Four of these in each station, 400 a year, press loose strips onto the side edges of a probe card, and are turned by bare fingers each time a card is changed. Each passes through a 5 mm hole in a strip 4 mm thick, whose top is flat for 8.7 mm across between two bevels, into an M4 thread 12 mm deep from the top of the rail below; the strip lies 0.1 to 1.8 mm above the rail when clamped and must be free to rise to 2.2 mm with the screw still engaged. To hold the card against its needles each screw has to press with at least 40 N, and above the strip it must stay within 7.1 mm of its own axis, where the card's working area begins, and within 21 mm of height, in a dry room at 18 to 28 °C.

Length follows from the strip's travel. With 14 mm under the head, the tip reaches 10 mm into the 12 mm thread when the strip lies on the rail, and still 7.8 mm when the strip is raised 2.2 mm. The 2 mm thread relief stays inside the strip's thickness, so it costs no engagement.

The head is 12.5 mm across, which keeps it 0.8 mm inside the 7.1 mm limit. Pressing with 40 N takes about 0.2 × 4 × 40 = 32 N mm, or 2.6 N from each of two fingers on that diameter. Its rim has 36 shallow flutes for grip.

A 10 mm neck, 2.2 mm high, lifts the rim clear of the strip. Its 1 mm bevel leaves a bearing face 8 mm across, which fits on the strip's 8.7 mm flat.

The screw is turned from 42CrMo4 bar and blackened. At the 3.0 mm relief, 40 N gives only 40 / 7.2 = 6 MPa; the strong steel is there for overtightening and sideways knocks.

The part in OpenSCAD (millimetres):

```openscad
// Thumbscrew.

$fn = 96;

THREAD_D = 4;
COARSE = 0.7;
EDGE = 0.3;
RELIEF = 2;
FLUTE_D = 1.5;
FLUTE_DEPTH = 0.2;
THUMB_D = 12.5;
THUMB_RIM = 3.4;
THUMB_FLUTES = 36;
THUMB_NECK_D = 10;
THUMB_NECK = 2.2;
THUMB_BEVEL = 1;
THUMB_L = 14;
eps = 0.01;

top = THUMB_NECK + THUMB_RIM;

module knurl(d, flutes, z0, z1) {
    for (i = [0 : flutes - 1])
        rotate([0, 0, i * 360 / flutes])
            translate([(d + FLUTE_D) / 2 - FLUTE_DEPTH, 0, z0 - eps])
                cylinder(d = FLUTE_D, h = z1 - z0 + 2 * eps);
}

// Half section, from the tip of the thread up to the top of the head.
module profile() {
    tip = 0.7 * COARSE;
    core = THREAD_D / 2 - 0.7 * COARSE;
    polygon([
        [0, -THUMB_L],
        // thread, with relief and chamfer
        [THREAD_D / 2 - tip, -THUMB_L],
        [THREAD_D / 2, -THUMB_L + tip],
        [THREAD_D / 2, -RELIEF],
        [core, -RELIEF],
        [core, 0],
        // neck
        [THUMB_NECK_D / 2 - THUMB_BEVEL, 0],
        [THUMB_NECK_D / 2, THUMB_BEVEL],
        [THUMB_NECK_D / 2, THUMB_NECK],
        // rim
        [THUMB_D / 2 - EDGE, THUMB_NECK],
        [THUMB_D / 2, THUMB_NECK + EDGE],
        [THUMB_D / 2, top - EDGE],
        [THUMB_D / 2 - EDGE, top],
        [0, top]
    ]);
}

difference() {
    rotate_extrude() profile();
    knurl(THUMB_D, THUMB_FLUTES, THUMB_NECK, top);
}
```
